Each of the twelve slots in a servo motor's stator needs insulation between the steel and the copper wound in it. That makes 240,000 pieces a year.

The slot, measured from the motor's axis: its mouth is 2.8 wide and ends at radius 30.3. Behind the tooth tips, at 31.3, it is 9.0 wide. It widens evenly to 15.8 at the floor, at 44, where the corners have a radius of 1. The stack is 60 long. At each end, parts of the end insulators overhang the slot from 2.3 beyond the steel.

The piece goes in endways before winding. A needle 2 wide then works through the mouth, laying 0.95 mm enamelled wire under tension, which must not touch steel anywhere, tooth tips included. The motor runs on 220 V, and the winding reaches about 120 °C.

The slot's section is constant, so an extruded polyester profile cut to length fits it. PET insulates well and stands the winding's 120 °C.

The wall is 0.5 all round. That is stiff enough to keep its shape while the needle works, and takes little copper room from a slot 9 to 15.8 wide. The outside follows the flanks and floor, with the same radius of 1 in the floor's corners.

Two lips turn in along the backs of the tooth tips and end at the mouth's edges. Wire therefore can't touch the tips, and about 2.5 mm stays open for the needle.

The length is 64, so 2 mm stand out at each end. Wire bending round the stack's edge then lies on plastic, and 0.3 mm remains below the overhanging end insulators.

CAD program (FreeCAD, mm):

```python
"""Slot liner. Its lips cover the backs of the tooth shoes, right up to the slot's mouth."""

import math
import FreeCAD as App
import Part
from FreeCAD import Vector

DRAFT = 1
SHEET = 0.5
SHEETS = 120
STACK = SHEET * SHEETS
SLOTS = 12
TOOTH_WIDE, SLOT_FLOOR, SLOT_CORNER, SLOT_MOUTH, MOUTH_END, SHOE_BACK = 7.5, 44, 1, 2.8, 30.3, 31.3
LINER, LINER_PROUD = 0.5, 2


def slope(height, angle=DRAFT):
    return height * math.tan(math.radians(angle))


HALF_SLOT = 180 / SLOTS


def tooth_flank(reach):
    """Half the slot's width, so far out along the slot's middle."""
    return slope(reach, HALF_SLOT) - TOOTH_WIDE / 2 / math.cos(math.radians(HALF_SLOT))


LINER_LONG = STACK + 2 * LINER_PROUD

lip, shoe, floor = (MOUTH_END, SLOT_MOUTH / 2), (SHOE_BACK, tooth_flank(SHOE_BACK)), (SLOT_FLOOR, tooth_flank(SLOT_FLOOR))
points = [Vector(x, -y, 0) for x, y in (lip, shoe, floor)] + [Vector(x, y, 0) for x, y in (floor, shoe, lip)]


def liner_side(inset):
    """One side of the sheet, with round corners: its edges, its start and its end."""
    normals = []
    for a, b in zip(points, points[1:]):
        along = (b - a).normalize()
        normals.append(Vector(-along.y, along.x, 0))
    radius = SLOT_CORNER - inset
    start = points[0] + normals[0] * inset
    end = points[-1] + normals[-1] * inset
    edges, here = [], start
    for corner, n1, n2 in zip(points[1:-1], normals, normals[1:]):
        centre = corner + (n1 + n2) * (SLOT_CORNER / (1 + n1.dot(n2)))
        middle = (n1 + n2).normalize()
        first, last = centre - n1 * radius, centre - n2 * radius
        edges.append(Part.LineSegment(here, first).toShape())
        edges.append(Part.Arc(first, centre - middle * radius, last).toShape())
        here = last
    edges.append(Part.LineSegment(here, end).toShape())
    return edges, start, end


outer, outer_start, outer_end = liner_side(0)
inner, inner_start, inner_end = liner_side(LINER)
ends = [
    Part.LineSegment(outer_end, inner_end).toShape(),
    Part.LineSegment(inner_start, outer_start).toShape(),
]
profile = Part.Wire(Part.sortEdges(outer + ends + inner)[0])
liner = Part.Face(profile).extrude(Vector(0, 0, LINER_LONG))

result = liner
Part.show(result)
```
